A fruit conveyor that climbs at 19.5° hangs between four pairs of upright columns, 60 mm wide, and needs joining to each of them. The conveyor's upright side plates are 4 mm thick and reach 95 mm below its centreline, square to the slope; their outer faces are 55 mm from the columns' inner faces. Each joint lies 50 mm plumb below the centreline and carries up to 400 N on rough ground, and 160 a year are needed.

The slope lies in the plane of the side plates, and the gap runs straight across it. Both faces are therefore upright and parallel, and a piece 55 mm long with square ends fits at all four heights without a mitre.

It is 40 x 40 x 4 mm hollow section in S355. At 400 N x 55 mm the moment is 22 N m and the stress about 4 MPa, so the welds matter more than the tube. On a 60 mm column a 40 mm tube leaves 10 mm each side, but the column's rounded corner takes 6 mm of that. The 4 mm of flat that remains has room for a fillet of 4 mm leg, as much as the tube's 4 mm wall needs. Set level against the sloping plate, its lowest corner, which is rounded, comes 71 mm below the centreline, which leaves 24 mm to the plate's edge.

A plain strap would hold the weight too, but it would let the conveyor sway; the tube is stiff both ways. It's painted with the frame.

CAD program (CadQuery, mm):

```python
"""Conveyor stay. z runs level across the gap, from the side plate's outer face to the column; y is up."""

import cadquery as cq

SQ40 = (40, 40, 4)
CORNER = 1.5  # the tube's outer corner radius, in walls
SIDE_T = 4
DECK_RAIL_X = 285
DECK_OUT = DECK_RAIL_X + SQ40[0] / 2
SIDE_X = 246

size = SQ40
length = DECK_OUT - SIDE_X - SIDE_T

w, h, wall = size
bore = (
    cq.Workplane("XY")
    .rect(w - 2 * wall, h - 2 * wall)
    .extrude(length)
    .edges("|Z")
    .fillet((CORNER - 1) * wall)
)
tube = (
    cq.Workplane("XY")
    .rect(w, h)
    .extrude(length)
    .edges("|Z")
    .fillet(CORNER * wall)
    .cut(bore)
)

result = tube
```
